The first gear of a small robot drive sits on the motor shaft. Measure from the motor's front face, outward along the shaft.

- Shaft: 2 mm, knurled, ends at 9.5 mm. The motor's nose boss ends at 1.6 mm.
- Mate: a 40-tooth crown gear, module 0.4, 20 degrees, whose axis crosses the shaft at a right angle 14 mm out. Its teeth lie from 5.3 to 6.3 mm. Their tips are 1.7 mm and their roots 2.6 mm from the shaft's axis. It must turn once for four turns of the motor.
- 9,600 rpm free; 5 N mm at stall. Greased.
- It must stay on the shaft without glue.
- 8,000 a year.

A 4:1 step on 40 teeth gives 10 teeth, with a tip radius of 2.45 mm, which clears the crown's roots by 0.15. The root radius of 1.5 mm stays 0.2 off the crown's tips.

The bore is 1.95 mm on the 2 mm shaft, so the pinion is pressed on and the knurl bites. Only 0.5 mm of wall is left under the teeth. That calls for a tough plastic that stretches without cracking, and I choose moulded nylon. The tooth load is small: 5/2 = 2.5 N at stall.

The mesh is only 1 mm long, but the pinion is 5 mm, to give the press fit enough length. It can sit from 2.8 to 7.8 mm, clear of the nose boss and over the whole of the mesh. The bore is chamfered at the end that meets the shaft first.

The model, in build123d:

```python
"""Pinion. Z = 0 is its outer end, 7.8 mm out from the motor's front face, and Z runs back toward the motor."""

from collections import namedtuple
from math import acos, cos, pi, radians, sin, tan
from build123d import *

DRAFT = 1
ON_BASE = (Align.CENTER, Align.CENTER, Align.MIN)
LEAD_IN = 0.3
Teeth = namedtuple("Teeth", "module count angle shift tip root")  # pressure angle, profile shift, tip and root radius
MOTOR_PINION = Teeth(0.4, 10, 20, 0.1, 2.45, 1.5)
BACKLASH = 0.05  # off each tooth
PINION_L = 5
PINION_BORE = 1.95


def cone(d, z0, z1, draft=DRAFT, mode=Mode.ADD):
    """A drafted boss or core, d across at z0 and narrowing toward z1."""
    with Locations(Location((0, 0, z0), (0 if z1 > z0 else 180, 0, 0))):
        Cone(d / 2, d / 2 - abs(z1 - z0) * tan(radians(draft)), abs(z1 - z0), align=ON_BASE, mode=mode)


def rod(d, z0, z1, mode=Mode.ADD):
    with Locations((0, 0, min(z0, z1))):
        Cylinder(d / 2, abs(z1 - z0), align=ON_BASE, mode=mode)


def involute(angle):
    return tan(angle) - angle


def base_radius(teeth):
    return teeth.module * teeth.count / 2 * cos(radians(teeth.angle))


def half_tooth(teeth, r):
    """Half the angle of a tooth at radius r."""
    angle = radians(teeth.angle)
    thick = teeth.module * (pi / 2 + 2 * teeth.shift * tan(angle)) - BACKLASH
    return thick / (teeth.module * teeth.count) + involute(angle) - involute(acos(min(base_radius(teeth) / r, 1)))


def spur(teeth, turn):
    """An involute gear's outline with fully rounded roots, and a tooth at the angle turn."""
    step = 2 * pi / teeth.count
    foot = teeth.root * (1 + step / 2 - half_tooth(teeth, teeth.root))
    flank = [(r, half_tooth(teeth, r)) for r in (foot + (teeth.tip - foot) * t for t in (0, 0.15, 0.4, 0.7, 1))]
    polar = lambda r, a: (r * cos(a), r * sin(a))
    with BuildSketch(mode=Mode.PRIVATE) as outline:
        with BuildLine():
            for k in range(teeth.count):
                a = radians(turn) + k * step
                rising, falling = ([polar(r, a + s * h) for r, h in flank] for s in (-1, 1))
                Spline(*rising)
                Line(rising[-1], falling[-1])
                Spline(*falling)
                ThreePointArc(falling[0], polar(teeth.root, a + step / 2), polar(foot, a + step - flank[0][1]))
        make_face()
    return outline.sketch


with BuildPart() as pinion:
    extrude(spur(MOTOR_PINION, -90), amount=PINION_L, dir=(0, 0, 1))
    rod(PINION_BORE, 0, PINION_L, Mode.SUBTRACT)
    cone(PINION_BORE + LEAD_IN, PINION_L, PINION_L - LEAD_IN, 30, Mode.SUBTRACT)

result = pinion.part
```
